- Closes the rear of a single-fan holder in a server tray and keeps the fan from moving back.
- Datum: fan axis, fan front face, tray underside.
- Fan: 60 mm square, 56 mm long, 195 g, bore 57 mm, axis 49.5 mm high. Fixing holes on a 50 mm square take 4.2 mm rubber pins made for 1 mm sheet.
- Front half of the holder: outer side faces 34.5 mm from the axis, with room for the fan up to 56.6 mm back. Rivet holes in both sides 49.6 mm back, 28 and 71 mm high. Its top edge is 80 mm high.
- A circuit board passes underneath. Keep above 15 mm there, and end before a plug 61 mm back.
- The outlet air should meet as little metal as possible.
- Two a tray, so 4,000 a year.

This is a shallow U of 1 mm galvanised steel, laser cut and bent twice. Its sides are 13 mm deep forward of the rear wall and slip over the front half, where four rivets join them. The rivet holes are countersunk, so the heads end flush outside.

Behind the fan, spokes would only cost air, so one plain hole of 56 mm leaves the 57 mm bore almost fully open. That leaves 2.5 mm of sheet above the hole and 3.5 mm below.

The lower edge is at 18 mm: below the fan's frame at 19.5 mm, so it covers it, and above the circuit board. The rear face ends 57.6 mm back, more than 3 mm before the plug.

Two 4.3 mm holes at the top take rubber pins. With the pins in the front half they take up the 0.6 mm of play along the fan.

The part in OpenSCAD (millimetres):

```openscad
/*
Fan bracket back.

x = 0 is the fan's axis and z = 0 the tray's underside. y runs to the rear, with the fan's front face at y = 182.
*/

$fn = 96;

T = 1;  // sheet, and the inside radius of its bends
HEIGHT = 80;
SIDES = [-1, 1];
FAN_HOLES = 50;
FAN_BORE = 57;
FAN_Z = 49.5;
SIDE_FAN_Y = 182;
SIDE_FAN_L = 56;
SIDE_FAN_ROOM = SIDE_FAN_L + 0.6;
SIDE_HALF = 34.5;
HOLDER_LOW = 18;
HOLDER_RIVET_Z = [28, 71];

half = SIDE_HALF;
y = SIDE_FAN_Y + SIDE_FAN_ROOM;
front = y - 13;  // front edge of the sheet
thread = 3;
eps = 0.01;

// The outline of a block from front to rear, with its rear corners rounded.
module block(half, front, rear, r) {
    hull() {
        translate([-half, front])
            square([2 * half, rear - r - front]);
        for (s = SIDES)
            translate([s * (half - r), rear - r])
                circle(r);
    }
}

// A countersunk hole down from z = 0, through the sheet.
module csk_hole(d, csk_d) {
    rotate_extrude()
        polygon([
            [0, -T - eps],
            [d / 2, -T - eps],
            [d / 2, -(csk_d - d) / 2],
            [csk_d / 2 + eps, eps],
            [0, eps]
        ]);
}

module back() {
    difference() {
        translate([0, 0, HOLDER_LOW])
            linear_extrude(HEIGHT - HOLDER_LOW)
                difference() {
                    block(half + T, front, y + T, 2 * T);
                    block(half, front - eps, y, T);
                }

        // air outlet, and two upper holes for the fan's rubber pins
        translate([0, y + T + eps, FAN_Z])
            rotate([90, 0, 0])
                linear_extrude(2 * T + eps) {
                    circle((FAN_BORE - 1) / 2, $fn = 192);
                    for (s = SIDES)
                        translate([s * FAN_HOLES / 2, FAN_HOLES / 2])
                            circle(4.3 / 2);
                }

        // countersunk holes for flush 3 mm rivets
        for (s = SIDES, z = HOLDER_RIVET_Z)
            translate([s * (half + T), y - 7, z])
                rotate([0, s * 90, 0])
                    csk_hole(thread + 0.4, thread + 1.8);
    }
}

back();
```
